Please design the upright of a robot stand. It stands on a 12 mm steel foot plate (z = 0) and carries a steel head plate whose underside is at z = 289 mm. M8 nuts hang under the head plate on a 132 mm circle and need a spanner, so stay within 110 mm diameter.

Three things fit into its side: a connector with an M16 × 1.5 thread 8 mm long at -100°, z = 213; a rubber grommet for a 20 mm hole, in panels up to 6.5 mm, at -65°, z = 210; and a hose clip's M5 × 8 screw, through a 2 mm clip, at -30°, z = 180. Their cables run down inside. The arm loads the top with 104 N m at rest and 190 N m in an emergency stop. At rest the top may tilt 0.1 mrad. Yearly need: 3,000.

Tilt decides this part. A steel tube of 100 × 5 mm has a second moment of 1.69 million mm⁴, so the top tilts 104,000 × 289 / (210,000 × 1.69 million) = 0.085 mrad. A 3 mm wall would give 0.13 mrad and miss the limit. Strength hardly matters: 190,000 / 33,800 is under 6 MPa in the plain tube.

Mild steel tube is a stock section that welds to both plates. It is sawn to 289 mm, then drilled and tapped through one wall. Round tube is equally stiff whichever way the arm points, and its 90 mm bore takes the cables.

The 5 mm wall also suits the fittings. It holds the M16 and M5 threads without welded bosses, and lies within the grommet's 6.5 mm. The two large holes keep about 12.5 mm of wall between them on the outside, and 9.5 mm at the bore.

The part in CadQuery (millimetres):

```python
"""Column."""

import cadquery as cq

BENCH_PLATE = (250, 600, 25)
FOOT_T = 12
COLUMN_D, COLUMN_TOP_T, STAND_H = 100, 10, 336
COLUMN_WALL = 5
COLUMN_Z = BENCH_PLATE[2] + FOOT_T
COLUMN_LENGTH = STAND_H - COLUMN_TOP_T - COLUMN_Z
CLIP_ANGLE, CLIP_Z = -30, 247
STAND_SOCKET_ANGLE, STAND_SOCKET_Z, STAND_SOCKET_HOLE = -100, 250, 16
LEAD_ENTRY_ANGLE = -65
LEAD_ENTRY_HOLE = 20


def drilled(d, angle, z):
    """A drill through one wall of the column, at that angle and height."""
    return (
        cq.Workplane("YZ", origin=(COLUMN_D / 2, 0, z))
        .circle(d / 2)
        .extrude(-2 * COLUMN_WALL)
        .rotate((0, 0, 0), (0, 0, 1), angle)
    )


CLIP_SCREW_DROP = 30  # the hose clip's screw below the hose

result = cq.Workplane("XY").circle(COLUMN_D / 2).circle(COLUMN_D / 2 - COLUMN_WALL).extrude(COLUMN_LENGTH)
for d, angle, z in (
    (5, CLIP_ANGLE, CLIP_Z - CLIP_SCREW_DROP),
    (STAND_SOCKET_HOLE, STAND_SOCKET_ANGLE, STAND_SOCKET_Z),
    (LEAD_ENTRY_HOLE, LEAD_ENTRY_ANGLE, CLIP_Z),
):
    result = result.cut(drilled(d, angle, z - COLUMN_Z))
```
